A toy dog's front shin is made in two halves; this is the outer one. From the knee axis and the seam, the upper leg's eye is 22 mm across and reaches 6 mm out, 6.2 mm with its squeezed friction ring, with an 8.2 mm bore and a stub 52° wide that swings 30° each way from straight. The inner half has 2 mm pins, 2 mm long, 17 and 41 mm down, and a hole for a 2.6 by 8 mm screw on the knee axis. A 2.2 mm screw comes through it 31.5 mm down, 4.5 mm past the seam. Outside the knee, a ring 18.6 mm across sits 8.4 mm from the seam, round a cap's 10.8 mm plug. The paw takes the leg's foot in a socket 12.7 mm long, 5.3 mm deep from the seam and 49.1 mm down, with a 3.9 mm hole at 45 mm. The knee's stops see 1 N m. 40,000 a year.

Screwed together, the two halves trap the upper leg's eye between them. I mould this half in ABS, hollow between knee and ankle.

The knee pocket is 22.6 mm across and 6.2 mm deep, which leaves 0.2 mm beside the eye for a friction ring to work in. An 8 mm boss in it is the pivot. The pocket opens upward through 112°: the stub's 52° and 30° each way. Its ends are the stops. At about 13 mm from the axis, 1 N m gives some 80 N, shared with the other half.

The knee screw's head seats 2 mm from the seam, so 6 mm of thread holds in the inner half. The recess for ring and cap ends 7.6 mm out, and 1.4 mm of wall remains over the pocket.

Below, a tenon 12.5 mm long with a 3.6 mm peg fills the paw's socket. As the slot is centred on straight, this half fits both forelegs.

The model, in FreeCAD:

```python
"""Outer fore shin."""

import math
import FreeCAD as App
import Part
from FreeCAD import Vector

SHIN_ROWS = ((13.2, 5.5, 8.5, 4.5), (7.5, 13.5, 9.4, 4.6), (-4, 14.5, 9.4, 4.6), (-14.5, 8.7, 8.6, 4.5), (-25, 7.8, 7.3, 4.5), (-34.5, 7.5, 6.5, 4.5), (-36, 5.5, 5, 4))
SHIN_ROOM_ROWS = ((-8, 6, 4, 3), (-10, 8.4, 7, 4), (-15.5, 7.2, 6.9, 4), (-25, 6.2, 5.7, 4), (-33, 5.9, 4.9, 4), (-34.3, 4, 3.2, 3.5))
LIMB_WALL = 1.6
DRAFT, RIB_DRAFT = 1, 0.75
PLAY = 0.1
LEAD_IN = 0.3
PIN_D, PIN_H, PIN_POST_D, PIN_BOSS_D = 2, 2, 2.8, 4.2  # locating pins of the limb halves
FAR = 45  # beyond any half shell
SCREW = (2.6, 4.9, 2.16, 2.15, 5.5, 5.3)
SMALL_SCREW = (2.2, 4.2, 1.83, 1.8, 4.4, 4.5)
SMALL_SCREW_L = 6.5
WELL_FLOOR = 2
THIGH_L = 40
LEG_SWING = 30
SHIN_PINS = ((0, -17), (0, -41))
WEDGE_ANGLE = 26
BLEND_R = 1.2
EYE_D = 22
EYE_T = 6
KNEE_GAP, KNEE_PIVOT_D = 0.2, 8
KNEE_RING_OD = 18.6
KNEE_SEAT_Z = 8.4
CAP_TOP, CAP_SPIGOT_D, CAP_SPIGOT_Z = 12.3, 11, 7.6
ANKLE_SCREW_Y = -31.5
TENON_W, TENON_T, TENON_Y = 12.5, 10.4, (-33, -49)
TRUNNION_Y, TRUNNION_D, TRUNNION_Z = -45, 3.6, 7.8


def both_ways(rows):
    return tuple((-long, y, long, y, wide, full, full, 0) for y, long, wide, full in rows)


def skin_point(rows, along, angle):
    """A point of the smooth surface that the rows steer as a B-spline; each rib is a superellipse."""
    k = min(int(along), len(rows) - 4)
    u = along - k
    weights = ((1 - u) ** 3, 3 * u**3 - 6 * u**2 + 4, -3 * u**3 + 3 * u**2 + 3 * u + 1, u**3)
    ax, ay, bx, by, half, full_a, full_b, shift = (sum(w * v for w, v in zip(weights, column)) / 6 for column in zip(*rows[k : k + 4]))
    c, s = math.cos(angle), math.sin(angle)
    full = (full_a * (1 + c) + full_b * (1 - c)) / 2
    reach = (abs(c) ** full + abs(s) ** full) ** (-1 / full)
    a = (1 + c * reach + shift * (1 - (c * reach) ** 2)) / 2
    return Vector(bx + (ax - bx) * a, by + (ay - by) * a, half * s * reach)


def enclosed(faces):
    """The solid that the faces enclose, with every face turned outward."""
    shell = Part.makeCompound(faces)
    shell.sewShape()
    if shell.Volume < 0:
        faces = shell.Faces
        for face in faces:
            face.reverse()
        shell = Part.Shell(faces)
    return Part.Solid(shell)


def skin(rows, draft=DRAFT, around=40):
    """The solid lofted through the rows. Its ends are domed; its sides lean in from the parting by the draft."""
    pole = lambda r: ((r[0] + r[2]) / 2, (r[1] + r[3]) / 2) * 2 + (0, *r[5:])
    beyond = lambda end, before: tuple(2 * a - b for a, b in zip(end, before))
    rows = (pole(rows[0]), *rows, pole(rows[-1]))
    spans, tip, step = len(rows) - 1, 0.12, 0.02
    rows = (beyond(rows[0], rows[1]), *rows, beyond(rows[-1], rows[-2]))
    first, last, count = tip, spans - tip, 3 * spans
    middle = (skin_point(rows, spans / 2, 0) + skin_point(rows, spans / 2, math.pi)) / 2
    normal = lambda t, a: (skin_point(rows, t + step, a) - skin_point(rows, t - step, a)).cross(skin_point(rows, t, a + step) - skin_point(rows, t, a - step)).normalize()
    outward = math.copysign(1, normal(spans / 2, 1).dot(skin_point(rows, spans / 2, 1) - middle))
    ribs = []
    for i in range(count + 1):
        along, points = first + (last - first) * i / count, []
        for j in range(around):
            angle = 2 * math.pi * (j / around + 0.6)
            p, n = skin_point(rows, along, angle), normal(along, angle) * outward
            lean = math.tan(math.radians(draft)) * (math.hypot(p.z, 1) - 1)
            points.append(p - Vector(n.x, n.y, 0) * lean)
        if i in (0, count):
            centre, rib = sum(points, Vector()) / around, points[round(0.4 * around)] - points[round(0.9 * around)]
            square = Vector(-rib.y, rib.x, 0).normalize()
            points = [p - square * (p - centre).dot(square) for p in points]
        ribs.append([*points, points[0]])
    surface = Part.BSplineSurface()
    surface.approximate(Points=ribs, DegMin=3, DegMax=3, Continuity=2, Tolerance=0.02, ParamType="ChordLength")
    side = surface.toShape()
    ends = [Part.Face(Part.Wire([e])) for e in side.Edges if (e.valueAt(e.FirstParameter) - e.valueAt(e.LastParameter)).Length < 1e-4]
    return enclosed([side, *ends])


def lean(height):
    return abs(height) * math.tan(math.radians(RIB_DRAFT))


def post(d, z0, z1, grow=1):
    """A round post, d across at z0, that widens toward z1 by its draft; grow=-1 narrows it."""
    return Part.makeCone(d / 2, d / 2 + grow * lean(z1 - z0), abs(z1 - z0), Vector(0, 0, z0), Vector(0, 0, math.copysign(1, z1 - z0)))


def polygon(corners):
    return Part.Face(Part.makePolygon([*corners, corners[0]]))


def frustum(root, tip):
    """The flat-sided solid between two outlines with the same number of corners."""
    sides = [(root[i - 1], root[i], tip[i], tip[i - 1]) for i in range(len(root))]
    return enclosed([polygon(corners) for corners in (root, tip, *sides)])


def rib(x0, x1, y0, y1, z0, z1, grow=1):
    """A block, true to size at z0, that widens toward z1 by its draft; grow=-1 narrows it."""

    def outline(more, z):
        return [Vector(x0 - more, y0 - more, z), Vector(x1 + more, y0 - more, z), Vector(x1 + more, y1 + more, z), Vector(x0 - more, y1 + more, z)]

    return frustum(outline(0, z0), outline(grow * lean(z1 - z0), z1))


def turned(*corners):
    """The solid turned about z from corners (r, z)."""
    return polygon([Vector(r, 0, z) for r, z in corners]).revolve(Vector(0, 0, 0), Vector(0, 0, 1), 360)


def pilot(screw, z0, z1):
    """The hole for a screw that enters at z0, with its lead-in; it ends at z1, or where its core pin would get too slender."""
    r, way = screw[3] / 2, math.copysign(1, z1 - z0)
    z1 = z0 + way * min(abs(z1 - z0), 10 * screw[3])
    return turned((0, z0), (r + LEAD_IN, z0), (r, z0 + way * LEAD_IN), (r - 0.8 * lean(z1 - z0), z1), (0, z1))


def well(screw, seat, z0, z1=FAR):
    """The hole for a screw whose head bears at seat and whose shank leaves at z0."""
    r, head = screw[0] / 2 + PLAY, screw[5] / 2
    return turned((0, z0), (r, z0), (r, seat), (head, seat), (head + lean(z1 - seat), z1), (0, z1))


def pin_post(female):
    return post(PIN_BOSS_D if female else PIN_POST_D, 0, FAR)


def half_shell(outer, room, bosses, stub, hollow):
    """The +z half of a limb: its skin, blended into its stub, less the room and hollow, in which the bosses stand."""
    upper = Part.makeBox(4 * FAR, 4 * FAR, FAR, Vector(-2 * FAR, -2 * FAR, 0))
    half = outer.fuse(stub).common(upper)
    rim = max((f for f in half.Faces if isinstance(f.Surface, Part.BSplineSurface)), key=lambda f: f.Area).Edges
    middle = lambda e: Part.Vertex(e.valueAt((e.FirstParameter + e.LastParameter) / 2))
    half = half.makeFillet(BLEND_R, [e for e in rim if stub.distToShape(middle(e))[0] < PLAY])
    return half.cut(room.fuse(hollow).cut(bosses))


def wedge(half_angle, length, top, start=KNEE_PIVOT_D):
    """A blunt wedge along +y, whose flanks meet on the z axis."""
    a = math.radians(half_angle)

    def outline(inset, z):
        near, far = start * math.cos(a) + inset, length * math.cos(a) - inset
        x_near, x_far = (y * math.tan(a) - inset / math.cos(a) for y in (near, far))
        return [Vector(x_near, near, z), Vector(x_far, far, z), Vector(-x_far, far, z), Vector(-x_near, near, z)]

    return frustum(outline(0, -1), outline(lean(top + 1), top))


def knee_pocket(bend):
    """Takes the thigh's eye; the ends of its slot, which lies about the bend, stop the knee."""
    top = EYE_T + KNEE_GAP
    # the seam of the eye lies inside the wedge
    eye = post(EYE_D + 6 * PLAY, top, -1).rotated(Vector(0, 0, 0), Vector(0, 0, 1), -90)
    pocket = eye.fuse(wedge(WEDGE_ANGLE + LEG_SWING, THIGH_L, top)).removeSplitter()
    return pocket.rotated(Vector(0, 0, 0), Vector(0, 0, 1), -bend)


def tenon():
    peg = rib(-TENON_W / 2, TENON_W / 2, TENON_Y[1], TENON_Y[0], -2, TENON_T / 2, -1)
    return peg.makeFillet(2, [e for e in peg.Edges if e.BoundBox.ZMin > TENON_T / 2 - 0.01 and e.BoundBox.XLength < 0.01])


def shin_half(bend, boss, female):
    bosses = [boss.translated(Vector(0, ANKLE_SCREW_Y, 0)), *[pin_post(female).translated(Vector(*spot, 0)) for spot in SHIN_PINS]]
    room = rib(LIMB_WALL - TENON_W / 2, TENON_W / 2 - LIMB_WALL, TENON_Y[1] + LIMB_WALL, ANKLE_SCREW_Y, TENON_T / 2 - LIMB_WALL, -1)
    r = TRUNNION_D / 2
    half = half_shell(skin(both_ways(SHIN_ROWS)), skin(both_ways(SHIN_ROOM_ROWS)), bosses, tenon(), room)
    half = half.cut(knee_pocket(bend))
    r_pivot = KNEE_PIVOT_D / 2
    pivot = turned((0, 0), (r_pivot - LEAD_IN, 0), (r_pivot - PLAY, LEAD_IN), (r_pivot, EYE_T + 1), (0, EYE_T + 1))
    trunnion = turned((0, TENON_T / 2 - 1), (r, TENON_T / 2 - 1), (r, TRUNNION_Z - LEAD_IN), (r - LEAD_IN, TRUNNION_Z), (0, TRUNNION_Z))
    return half.fuse(pivot).fuse(trunnion.translated(Vector(0, TRUNNION_Y, 0)))


def cap_seat():
    return turned((0, CAP_SPIGOT_Z), (CAP_SPIGOT_D / 2, CAP_SPIGOT_Z), (CAP_SPIGOT_D / 2, KNEE_SEAT_Z), (KNEE_RING_OD / 2 + PLAY, KNEE_SEAT_Z), (KNEE_RING_OD / 2 + 1.5 * PLAY, CAP_TOP), (0, CAP_TOP))


bend = 0

shin = shin_half(bend, post(SMALL_SCREW[4], 0, FAR), female=True)
shin = shin.cut([post(PIN_D + 2 * PLAY, 0, PIN_H + 1, -1).translated(Vector(*spot, 0)) for spot in SHIN_PINS])
shin = shin.cut([cap_seat(), pilot(SMALL_SCREW, 0, SMALL_SCREW_L - WELL_FLOOR + 0.6).translated(Vector(0, ANKLE_SCREW_Y, 0))])
shin = shin.cut(well(SCREW, WELL_FLOOR, -1, CAP_TOP))

result = shin
Part.show(result)
```
